A wet cutting room of 2 mm sheet has to meet a flat upright partition without leaking. Please design the piece that closes this joint.

Sizes run from the table's centre line and from the rim of the gutters below. The room's sheets all end in one plane, 2 mm behind the partition. The outer faces of the side walls are 569 mm to the left and 479 mm to the right, and the ceiling's top is at 222 mm. On each side a floor falls from 18 mm at the wall to 6 mm at the gutter, 186 mm from the centre line. Between the two floors the table passes through the partition, in an opening 372 mm wide that reaches up to 205 mm. Parts of a water curtain lie against the partition from 43 mm upward. Frame posts stand 573 mm to the left and 483 mm to the right.

Deionised water and silicon slurry run here all day. We need 200 a year.

The joint crosses two walls, two floors and a ceiling. Lips folded on those separate sheets would leave gaps at the corners, so I use one flat plate, which gives the sealant a single plane. It is laser cut from 2 mm 304, which fills the space to the partition, then welded to the room, passivated and bedded in silicone. At 200 a year it needs no tooling.

- **Sides and top:** strips 16 mm wide, so 14 mm of sealing face lies inside the 2 mm sheets. The top strip ends at 206 mm, 1 mm above the table's opening.
- **Bottom:** an upstand from 1 to 38 mm. It stands 20 mm above the floor at the walls and 32 mm at the gutters, so water runs along it to the gutter and not out at the front. It clears the gutter's rim by 1 mm and the water curtain by 5 mm.
- **Middle:** the upstand is cut away over 372 mm for the table.

The part in build123d (millimetres):

```python
"""Room flange. It closes the room's front edges, with an upstand along the floors, and is bedded on the partition.

y = 0 is the table's centre line, and the gutters' rim lies at z = 880.
"""

from build123d import *

SPLIT = 90
SHEET = 2
PARTITION = SPLIT - SHEET
CHUCK_Y = 45
DECK = 920
CASE_HALF = 188
CASE_RIM = 880
ROOM_HALF = 524
ROOM_TOP = 1100
ROOM_FRONT = PARTITION - SHEET
ROOM_FLANGE = 14
CUT = Mode.SUBTRACT


def block(x0, x1, y0, y1, z0, z1, mode=Mode.ADD):
    with Locations(((x0 + x1) / 2, (y0 + y1) / 2, (z0 + z1) / 2)):
        Box(abs(x1 - x0), abs(y1 - y0), abs(z1 - z0), mode=mode)


def across(axis, start, end):
    """The sketch plane from which an extrusion runs from start to end; its axes are y z, x z or x y."""
    return {"x": Plane.YZ.offset(min(start, end)), "y": Plane.XZ.offset(-max(start, end)), "z": Plane.XY.offset(min(start, end))}[axis]


def prism(axis, corners, start, end, mode=Mode.ADD):
    """An outline extruded along an axis; a third number at a corner rounds it."""
    plane = across(axis, start, end)
    with BuildSketch(plane) as section:
        with BuildLine():
            Polyline(*[c[:2] for c in corners], close=True)
        make_face()
        for radius in sorted({c[2] for c in corners if len(c) > 2 and c[2]}):
            fillet([section.vertices().sort_by_distance((*c[:2], 0))[0] for c in corners if c[2:] == (radius,)], radius)
    extrude(section.sketch, abs(end - start), dir=plane.z_dir, mode=mode)


def rect(u0, u1, v0, v1, radius=0):
    return [(u0, v0, radius), (u1, v0, radius), (u1, v1, radius), (u0, v1, radius)]


def pair(half, middle=0):
    return (middle - half, middle + half)


with BuildPart() as part:
    block(ROOM_FRONT, PARTITION, *pair(ROOM_HALF, -CHUCK_Y), CASE_RIM + 1, ROOM_TOP + SHEET)
    prism("x", rect(*pair(ROOM_HALF - SHEET - ROOM_FLANGE, -CHUCK_Y), DECK - 2, ROOM_TOP - ROOM_FLANGE, 10), ROOM_FRONT, PARTITION, CUT)
    block(ROOM_FRONT, PARTITION, *pair(CASE_HALF - SHEET), CASE_RIM, DECK, CUT)

result = part.part
```
